Design the piece that caps one end of a stator tooth and keeps the coil off the steel.

- Datum: the stack's end face; radii are from the motor's axis.
- Tooth: 4.4 wide; the coil fills radius 17 to 24. Twelve teeth, 30° apart.
- Behind each tooth the steel has a notch 2.1 wide, starting at radius 26.4 and open at the rim.
- Slot paper stands 2.5 above the face on both flanks.
- Coil: 50 turns of 0.53 wire, machine wound under tension, reaching 6.3 above the face.
- At one end a ring-shaped circuit board, 31 bore and 51 outside, rests 7.3 above the face.
- Clear the 30.4 stator bore and a surrounding 55 bore.
- Hot winding, varnish, nearby soldering; must not feed a flame.
- 2.4 million a year.

At 2.4 million a year this is a moulding. Glass-filled PBT in a V0 grade stays stiff beside a hot winding and does not feed a flame.

A saddle 3 mm high spans the tooth at its full 4.4 mm width. Its top edges are rounded to 0.5, so the wire bends gently and passes above the 2.5 mm paper instead of crushing it.

Two cheeks, 1.1 thick, stop the turns from sliding off. They are 6.8 wide inside and 11.6 outside, because the room between neighbours grows with radius. At 7.3 high they stand 1 mm above the coil, so the circuit board rests on them and not on the wire. The inner cheek stays 0.4 behind the stator bore.

A tongue 1.9 wide and 2 long drops into the notch and places the cap before winding. The cheeks have 1° of draft.

The part in CadQuery (millimetres):

```python
"""Tooth insulator. It caps one end of a tooth: a saddle that lifts the turns over the liners' cuffs, between two cheeks, located by a tongue in the tooth's notch."""

import cadquery as cq

WALL_DRAFT = 1
SLOT_FLOOR = 24.2
TOOTH_W = 4.4
TOOTH_TIP = [(14.5, 2.95), (15.75, 3.3), (16.7, TOOTH_W / 2)]
KEY_NOTCH_R, KEY_NOTCH_W, TONGUE_T, TONGUE_L, TONGUE_PLAY = 26.4, 2.1, 0.7, 2, 0.1  # a notch behind each tooth
LINER_CUFF = 2.5
SADDLE_H, CHEEK_H, CHEEK_T, CHEEK_W = 3, 7.3, 1.1, (6.8, 11.6)

inner, outer = TOOTH_TIP[-1][0] - CHEEK_T / 2, SLOT_FLOOR + CHEEK_T / 2
tongue, half = KEY_NOTCH_R + TONGUE_PLAY, KEY_NOTCH_W / 2 - TONGUE_PLAY

cap = (
    cq.Workplane("XY", origin=(inner, 0, 0))
    .box(tongue + TONGUE_T - inner, TOOTH_W, SADDLE_H, centered=(False, True, False))
    .edges("|X and >Z")
    .fillet(SADDLE_H - LINER_CUFF)
)
for radius, width in zip((inner, outer), CHEEK_W):
    cheek = cq.Workplane("XY", origin=(radius, 0, 0)).rect(CHEEK_T, width).extrude(CHEEK_H, taper=WALL_DRAFT)
    cap = cap.union(cheek)
cap = cap.union(
    cq.Workplane("XY", origin=(tongue, 0, -TONGUE_L))
    .box(TONGUE_T, 2 * half, TONGUE_L, centered=(False, True, False))
)

result = cap
```
